- A small motor's shaft, in a camera stabiliser. It swings back and forth and never spins fast.
- Datum: the motor's mounting face, z = 0.
- Ball bearings with 3 mm bore at z = 0 to 4 and 11 to 15. Inner rings are 4.4 mm outside, shields start at 4.8 mm. The inner rings must slide to take up their preload.
- Rotor hub: bore 3 mm, from z = 16 to 25.3, pressed on for good.
- Below z = 0: a spring washer 0.25 mm high as fitted, a 0.3 mm washer, then a DIN 6799 clip for a 2.3 mm groove, 0.6 mm thick.
- Nothing may pass z = -2.
- Worst load: 20 N sideways at z = 58.5.
- Unsealed, in outdoor air. 6,000 a year.

Bending sets the material. At the upper bearing the moment is 20 × 45.5 = 910 N·mm, and a 3 mm shaft sees 345 MPa. Soft steel could take a set, so it is 420 stainless, hardened, which also resists damp.

One 3 mm size needs two fits. The journal is ground to 2.995 mm so the inner rings slide, and the hub end to 3.02 mm for the press. Between them stands a collar, 4.2 mm across and 1 mm long. It stops the hub on one side and the inner ring on the other, and at 4.2 mm it touches neither outer ring nor shield.

The blank is wire of the collar's size, turned down at both ends, hardened and ground. The clip's groove is 0.65 mm wide, starting at z = -0.5, and leaves 0.85 mm of shaft beyond it. No bending reaches that end. Small chamfers of 0.2 mm start the press.

The model, in build123d:

```python
"""Shaft. z = 0 is the underside of the motor base. The short end is pressed into the cap up to the collar."""

from build123d import *

MOTOR_L = 23
STACK_L = 8
STACK_AT = 7
BOSS_L = 2.3
SHAFT_D, SHAFT_PRESS, SHAFT_PLAY, SHAFT_END, SHAFT_CHAMFER = 3, 0.02, 0.005, 2, 0.2  # the journal is g6: the inner rings slide to their preload
COLLAR_D, COLLAR_L = 4.2, 1  # stops the cap on one side and the upper inner ring on the other
SHIM_T = 0.3
SPRING_FITTED = 0.25
CLIP_T = 0.6
CLIP_GROOVE = 2.3
CLIP_PLAY = 0.05
STACK_TOP = STACK_AT + STACK_L
CAP_L = MOTOR_L - STACK_TOP
SHIM_Z = -SPRING_FITTED - SHIM_T
CLIP_Z = SHIM_Z - CLIP_T
UP = (Align.CENTER, Align.CENTER, Align.MIN)

with BuildPart() as shaft:
    with Locations((0, 0, -SHAFT_END)):
        Cylinder((SHAFT_D - SHAFT_PLAY) / 2, SHAFT_END + STACK_TOP, align=UP)
    with Locations((0, 0, STACK_TOP)):
        Cylinder(COLLAR_D / 2, COLLAR_L, align=UP)
        Cylinder((SHAFT_D + SHAFT_PRESS) / 2, CAP_L + BOSS_L, align=UP)
    ends = shaft.edges().filter_by(GeomType.CIRCLE).group_by(Axis.Z)
    chamfer(ends[0] + ends[-1], SHAFT_CHAMFER)
    with BuildSketch(Plane.XY.offset(CLIP_Z)):
        Circle(SHAFT_D)
        Circle(CLIP_GROOVE / 2, mode=Mode.SUBTRACT)
    extrude(amount=CLIP_T + CLIP_PLAY, mode=Mode.SUBTRACT)

result = shaft.part
```
